- Task: drive the second rotor shaft of a vacuum pump at 1:1, and allow its angle to be set during assembly, so that the rotors pass without touching.
- Hub on that shaft: spigot 45.98 mm, 24 mm long, in front of it a flange 76 mm across with six M6 threads on a 62 mm circle. M6 x 20 screws enter from the rear; the flange is 7 mm thick.
- The fitter turns the gear on the spigot by up to 0.9° either way, then tightens the screws.
- Mating gear: 48 teeth, normal module 2, 20° pressure angle, right-hand helix of 16.26°, 20 mm wide, on 100 mm centres; its teeth start level with the flange's rear face. In that plane, with the rotors nominally in time, the middle of one of its teeth and one of the hub's M6 threads lie on the line between the shafts. Total backlash 0.12 mm, shared equally.
- 3,500 rpm in splashed oil, round the clock; at worst the motor's peak torque of 24 N·m.
- One in each pump, 1,000 pumps a year.

Keys fix an angle but can't adjust it, so this gear is a plain rim that turns on its hub until the screws are tight.

The six holes are 7 mm for M6 screws. That leaves 0.5 mm each way at 31 mm radius, or 0.5 / 31 rad = 0.9°. Friction then holds the setting. With a coefficient of 0.15, each screw needs 24 / (0.031 x 0.15 x 6) = 860 N of clamping force.

The 46 mm bore has 0.02 mm of play on the spigot: it turns by hand but stays centred. The screw heads sink into counterbores 6.5 mm deep. That leaves 13.5 mm under the heads, so a 20 mm screw reaches 6.5 mm into the 7 mm flange.

The rim is turned, drilled and hobbed from 31CrMoV9, with 48 left-hand teeth to suit the mating gear. It is nitrided, without a quench that could warp the teeth, and its bore and faces are ground.

CAD program (build123d, mm):

```python
"""Driven gear. A rim that turns a little on its hub, to time the rotors, before its screws are tightened."""

from cmath import phase, rect
from math import acos, cos, degrees, pi, radians, tan
from build123d import *

PITCH_R = 50
LEAD_IN = 0.5
MODULE = 2
TEETH = 48
PRESSURE_ANGLE = 20
BACKLASH = 0.12
GEAR_W = 20
HELIX = degrees(acos(MODULE * TEETH / (2 * PITCH_R)))
GEAR_LEAD = 2 * pi * PITCH_R / tan(radians(HELIX))
HUB_SPIGOT_D = 46
RIM_SCREW_R, RIM_HOLE_D, COUNTERBORE_6 = 31, 7, (11, 6.5)
X, Y, Z = Vector(1, 0, 0), Vector(0, 1, 0), Vector(0, 0, 1)
CUT = Mode.SUBTRACT
SIDES = (-1, 1)


def section_plane(axis, at):
    """The sketch plane square to an axis: (y, z) for x, (x, z) for y, (x, y) for z."""
    return {"x": Plane.YZ.offset(at), "y": Plane.XZ.offset(-at), "z": Plane.XY.offset(at)}[axis]


def push(sketch, axis, start, end, mode=Mode.ADD):
    """Extrudes a sketch along an axis."""
    way = {"x": X, "y": Y, "z": Z}[axis] * (end - start)
    add([Solid.extrude(section_plane(axis, start).from_local_coords(face), way) for face in sketch.faces()], mode=mode)


def circles(d, *places):
    with BuildSketch() as sketch, Locations(*(places or [(0, 0)])):
        Circle(d / 2)
    return sketch.sketch


def steps(*lengths, mode=Mode.ADD):
    """Cylinders on the z axis, each (diameter, from, to)."""
    for d, start, end in lengths:
        push(circles(d), "z", start, end, mode)


def drill(d, depth, way, *mouths):
    add([Solid.make_cylinder(d / 2, depth, Plane(mouth, z_dir=way)) for mouth in mouths], mode=CUT)


def polar(r, angle):
    return rect(r, radians(angle))


def xy(points):
    return [(point.real, point.imag) for point in points]


def spread(start, end, count):
    return [start + (end - start) * k / (count - 1) for k in range(count)]


def lead_in(d, z, way, *places, size=LEAD_IN):
    """The chamfers at the mouths of bores along z; way is the sign of z into the bore."""
    add([Solid.make_cone(d / 2 + size, d / 2 - size, 2 * size, Plane((x, y, z), z_dir=Z * way)) for x, y in places or [(0, 0)]], mode=CUT)


def helical_teeth(hand, first):
    """The toothed disc from z = 0; first is the angle of a tooth's middle there."""
    transverse = phase(complex(cos(radians(HELIX)), tan(radians(PRESSURE_ANGLE))))
    base, root, tip = PITCH_R * cos(transverse), PITCH_R - 1.25 * MODULE, PITCH_R + MODULE

    def half_tooth(r):
        roll = acos(base / r)
        return degrees(pi / (2 * TEETH) - BACKLASH / (4 * PITCH_R) + tan(transverse) - transverse - tan(roll) + roll)

    with BuildSketch() as sketch:
        with BuildLine():
            for middle in spread(first, first + 360, TEETH + 1)[:-1]:
                for side in SIDES:
                    Spline(*xy(polar(r, middle + side * half_tooth(r)) for r in spread(root, tip, 6)))
                ThreePointArc(*xy(polar(tip, middle + k * half_tooth(tip)) for k in (-1, 0, 1)))
                ThreePointArc(*xy(polar(root, a) for a in spread(middle + half_tooth(root), middle + 360 / TEETH - half_tooth(root), 3)))
        make_face()
    return Solid.extrude_linear_with_rotation(sketch.face(), (0, 0, 0), (0, 0, GEAR_W), hand * 360 * GEAR_W / GEAR_LEAD)


RIM_SCREWS = xy(polar(RIM_SCREW_R, a) for a in range(0, 360, 60))

with BuildPart() as gear:
    add(helical_teeth(-1, 180 / TEETH))
    steps((HUB_SPIGOT_D, 0, GEAR_W), mode=CUT)
    lead_in(HUB_SPIGOT_D, 0, 1)
    push(circles(RIM_HOLE_D, *RIM_SCREWS), "z", 0, GEAR_W, CUT)
    drill(*COUNTERBORE_6, -Z, *[(x, y, GEAR_W) for x, y in RIM_SCREWS])

result = gear.part
```
